- Shares wash water at 500 bar, 30 L/min, between two rigid feed tubes. It stands on the roof of an electronics box, which no leak may enter.
- Datum: on the roof, in the middle, below the inlet's sealing face; y forward, z up.
- Inlet strainer: M16 x 1.5, thread 11 long, axis at z 13, entering forward.
- Tube ends at (±39.9, 35.2, 25.8), rising forward at 45°. Below that point each has a flange of 30 from 8.5 to 11.5 and a sealed spigot of 14 that ends at 21. It must slide 1 each way. An M33 x 1.5 gland holds it in.
- Thrust of each tube: 7.7 kN.
- Pressure sensor M12 x 1.5 at (0, 22), standing on z 30.
- Four M5 screws from below at x ±16, y 6 and 28.
- Salt air. One a robot, 40 a year.

Three flows meet in one solid block of 316, 118 x 50 x 40 mm, milled and drilled. A welded manifold would put seams under 500 bar above the electronics.

- The front is cut at 45°, so both tube ports are drilled square to their face.
- One cross gallery of 8.5 mm, drilled from the side, meets the inlet's bore and the floors of both ports. A taper plug closes its end. Each half carries 15 L/min at 4.4 m/s.
- No passage opens downward. Under the gallery 3.75 mm of steel remains: 50 x (8² + 4.25²) / (8² − 4.25²) = 89 MPa. At its end the M10 thread of the plug leaves only 3 mm: 50 x (8² + 5²) / (8² − 5²) = 114 MPa, where annealed 316 yields at about 205 MPa.
- The four blind screw holes straddle the gallery with about 4 mm of metal between.
- The ports are 22.5 mm deep with a step at 13 mm, which leaves each tube end room to slide. A 30° lead-in saves its O-ring.
- A saddle in the top gives the sensor its flat seat.

CAD program (OpenSCAD, mm):

```openscad
/*
Divider. Shares the inlet's water between the two feed tubes. No water passage opens toward the enclosure under it.
Drawn in the robot's axes: the brief's datum lies at (0, -28, 312), and forward is -y.
*/

$fn = 96;
eps = 0.01;

SCREW_PITCH = 0.8;
FINE = 1.5;  // pitch of the threads of fittings and glands
PLUG_PITCH = 1;  // pitch of taper plugs
RING_MOUTH = 0.6;
BOX_TOP = 312;
HEAD_X = 86;
HEAD_Y = -239;
JOINT_Z = 360;
HEAD_LEAN = 45;
TUBE_REACH = 118;
TUBE_TURN = 23;
TUBE_FOOT = -140;
STEM_D = 14;
SPIGOT_END = 21;
TUBE_SEAT = 13;
TUBE_FLOAT = 1.5;
GLAND_M = 33;
DIVIDER_W = 118;
DIVIDER_YS = [-78, -28];
DIVIDER_TOP = 352;
DIVIDER_SADDLE = 342;
DIVIDER_GAP = 40;
GALLERY_Z = 320;
GALLERY_D = 8.5;
DIVIDER_BEVEL = 5;
DIVIDER_SCREWS = [for (s = [1, -1], y = [-56, -34]) [s * 16, y]];
SENSOR_Y = -50;
SENSOR_M = 12;
INLET_Z = 325;
INLET_BORE = 10;
SIDES = [1, -1];

tube_out = TUBE_REACH * cos(TUBE_TURN);
foot = [
    HEAD_X - TUBE_REACH * sin(TUBE_TURN),
    HEAD_Y + tube_out * cos(HEAD_LEAN) - TUBE_FOOT * sin(HEAD_LEAN),
    JOINT_Z + tube_out * sin(HEAD_LEAN) + TUBE_FOOT * cos(HEAD_LEAN)
];
GALLERY_Y = round((foot[1] + foot[2] - GALLERY_Z) * 100) / 100;

y0 = DIVIDER_YS[0];
y1 = DIVIDER_YS[1];
slope = foot[2] - foot[1];

module bore(d, depth) {
    translate([0, 0, -depth])
        cylinder(h = depth + eps, d = d);
}

// The bore that a stem's O-ring enters, with its lead-in.
module ring_port(depth) {
    lead = RING_MOUTH / tan(30);
    bore(STEM_D, depth);
    translate([0, 0, -lead])
        cylinder(h = lead + eps, r1 = STEM_D / 2, r2 = STEM_D / 2 + RING_MOUTH + eps * tan(30));
}

// A blind thread, drilled three pitches deeper.
module tapped(m, depth, pitch) {
    bore(m, depth);
    bore(m - pitch, depth + 3 * pitch);
}

module body() {
    rotate([90, 0, 90])
        linear_extrude(DIVIDER_W, center = true)
            polygon([
                [y0, BOX_TOP],
                [y1, BOX_TOP],
                [y1, DIVIDER_TOP - 16],
                [y1 - 16, DIVIDER_TOP],
                [DIVIDER_TOP - slope, DIVIDER_TOP],
                [y0, y0 + slope]
            ]);
}

module front_cuts() {
    translate([0, y0, BOX_TOP - eps])
        linear_extrude(DIVIDER_TOP - BOX_TOP + 2 * eps) {
            offset(r = 5.5)
                square([DIVIDER_GAP - 11, 32 - 11], center = true);
            for (s = SIDES)
                translate([s * DIVIDER_W / 2, 0])
                    circle(DIVIDER_BEVEL, $fn = 4);
        }
}

module sensor_seat() {
    translate([0, SENSOR_Y, DIVIDER_SADDLE]) {
        translate([-DIVIDER_GAP / 2, -50, 0])
            cube([DIVIDER_GAP, 100, 30]);
        bore(SENSOR_M, 10);
        bore(SENSOR_M - FINE, DIVIDER_SADDLE - INLET_Z - 1);
    }
}

module inlet() {
    translate([0, y1, INLET_Z])
        rotate([-90, 0, 0]) {
            bore(16, 12);
            bore(16 - FINE, 15);
            bore(INLET_BORE, y1 - SENSOR_Y + 2);
        }
}

module tube_port() {
    bore(GLAND_M, TUBE_SEAT - 2 * FINE);
    bore(GLAND_M - FINE, TUBE_SEAT);
    translate([0, 0, -TUBE_SEAT])  // the gallery crosses its floor
        ring_port(SPIGOT_END + TUBE_FLOAT - TUBE_SEAT);
}

module gallery() {
    translate([-DIVIDER_W / 2, GALLERY_Y, GALLERY_Z])
        rotate([0, -90, 0]) {
            tapped(10, 10, PLUG_PITCH);
            bore(GALLERY_D, DIVIDER_W / 2 + round(foot[0]) + STEM_D / 2 + 2);
        }
}

difference() {
    body();
    front_cuts();
    sensor_seat();
    inlet();
    for (s = SIDES)
        translate([s * foot[0], foot[1], foot[2]])
            rotate([HEAD_LEAN, 0, 0])
                tube_port();
    gallery();
    for (p = DIVIDER_SCREWS)
        translate([p[0], p[1], BOX_TOP])
            rotate([180, 0, 0])
                tapped(5, 8.5, SCREW_PITCH);
}
```
